- Lid of the sensor head on a driverless truck's mast. It carries the navigation lidar on top and a depth camera underneath.
- Datum: the middle of the head's upper edge on the mast side.
- The head is a 2 mm steel hood, open at the top, 326 wide inside. Its front wall's inner face is 148 from the datum and its front corners are 28 in radius inside. A 6 mm back plate, trimmed to suit the lid, closes the mast side.
- Lidar: 76 mm base centred at 78, M4 threads on 36 × 48 (the 48 across), 270 g. It must see all round, so nothing beside it may stand more than 20 above the hood's rim.
- Camera bracket: two M4 threads 96 apart at 128, 160 g. The camera's housing hangs 106 below the rim and reaches 145 from the datum.
- Status lamp: inside the front wall, 40 wide and 10 deep, from 10 to 94 below the rim.
- The lidar's cable, with its plug, passes down into the head.
- The lid must come off without opening the rest. 300 a year.

Little may rise beside the lidar, so the lid drops inside the hood and is held from the sides. It is one piece of S235, laser-cut, with a flange folded down at each side. Over the flanges it measures 324.8 mm, which leaves 0.6 mm a side in the hood. A gap of 0.2 mm would be too little for folded and painted sheet: paint on the two faces takes about 0.15 mm of it, and the width over two folds can vary by 0.5 mm either way, or 0.25 mm a side. So the widest lid still has 0.2 mm a side after painting; the screws draw the hood's thin sides in.

The sheet is 4 mm thick so that the flanges take M4 threads directly. Two screws through each side of the hood, 43 and 95 mm from the datum and 27 mm below the top, hold the lid, and these four release it with the lidar still in place. The camera's own two screws come out first, with the camera held from below, because its housing overlaps the status lamp by 7 mm and cannot rise straight past it.

With only the screw at 43 mm in each side, the lid could tip about the line through the two: its weight would lie ahead of them, and only friction would keep the lidar level. The front could sink about 2 mm, or 1°, before it met the front wall. With lidar and camera, the weight lies about 77 mm from the datum, so the second pair at 95 mm puts it between the screws. The hood's designer is asked for a second 4.5 mm hole in each side to match, 95 mm from the datum and 27 mm below the rim. The flanges are 42 mm deep and 100 mm long, and stop short of the hood's rounded corners. The flat top runs on to within 0.5 mm of the front wall, its own corners cut to 24 mm.

Four 4.5 mm holes take the lidar's screws from below and two take the camera's from above. A 22 mm hole near the mast side passes the cable's plug and holds a grommet.

The part in FreeCAD (millimetres):

```python
"""Head lid. z = 0 is its top."""

import FreeCAD as App
import Part
from FreeCAD import Vector

SIDES = (-1, 1)
Y, Z = Vector(0, 1, 0), Vector(0, 0, 1)
CLEAR = {3: 3.4, 4: 4.5, 5: 5.5, 6: 6.6, 8: 9, 10: 11, 12: 13.5, 16: 17.5}


def grid(half_x, half_y, x=0, y=0):
    return [(x + i * half_x, y + j * half_y) for i in SIDES for j in SIDES]


LEAD_HOLE = 22
HEAD_HALF, HEAD_L, HEAD_H, HEAD_R, HOOD_T = 165, 150, 292, 30, 2
LID_T, LID_FLANGE, LID_FLANGE_X = 4, 42, (-112, -12)
LID_GAP = 0.6  # a side in the hood, for paint and folding
LID_SCREWS = [(-43, 265), (-95, 265)]  # the weight lies between them
LIDAR_X, LIDAR_BOLTS, LIDAR_LEAD = -78, grid(18, 24), (-22, 0)
CAMERA_X = -128
CAMERA_BOLT = 48


def rounded_block(x0, x1, half, bottom, top, radius):
    """A block along x, with its two long top edges rounded."""
    block = Part.makeBox(x1 - x0, 2 * half, top - bottom, Vector(x0, -half, bottom))
    edges = [e for e in block.Edges
             if abs(e.CenterOfMass.z - top) < 0.01 and abs(e.CenterOfMass.y) > half - 0.01]
    return block.makeFillet(radius, edges)


def u_section(x0, x1, half, height, wall, radius):
    """A folded U along x: its web lies under z = 0, its legs point down."""
    outer = rounded_block(x0, x1, half, -height, 0, radius + wall)
    inner = rounded_block(x0 - 1, x1 + 1, half - wall, -height - 1, -wall, radius)
    return outer.cut(inner)


def holes(d, places, depth, axis=Z):
    """Cylinders for holes that go in from places, against axis."""
    return [Part.makeCylinder(d / 2, depth + 1, place + axis, -axis) for place in places]


half = HEAD_HALF - HOOD_T - LID_GAP
flanges = u_section(*LID_FLANGE_X, half, LID_FLANGE, LID_T, LID_T)

plate_l = HEAD_L - HOOD_T - 0.5
plate_half = half - 2 * LID_T - 0.5
plate = Part.makeBox(plate_l, 2 * plate_half, LID_T, Vector(-plate_l, -plate_half, -LID_T))
back = [e for e in plate.Edges
        if abs(e.CenterOfMass.z + LID_T / 2) < 0.01 and e.CenterOfMass.x < 0.01 - plate_l]
plate = plate.makeFillet(HEAD_R - 6, back)
front = [e for e in plate.Edges
         if abs(e.CenterOfMass.z + LID_T / 2) < 0.01 and e.CenterOfMass.x > -0.01]
plate = plate.makeFillet(2, front)

part = flanges.fuse(plate).removeSplitter()

cuts = []
for s in SIDES:
    cuts += holes(4, [Vector(x, s * half, z - HEAD_H) for x, z in LID_SCREWS], LID_T + 1, Vector(0, s, 0))
cuts += holes(CLEAR[4], [Vector(LIDAR_X + x, y, 0) for x, y in LIDAR_BOLTS] + [Vector(CAMERA_X, s * CAMERA_BOLT, 0) for s in SIDES], LID_T + 1)
cuts += holes(LEAD_HOLE, [Vector(*LIDAR_LEAD, 0)], LID_T + 1)

result = part.cut(cuts)
Part.show(result)
```
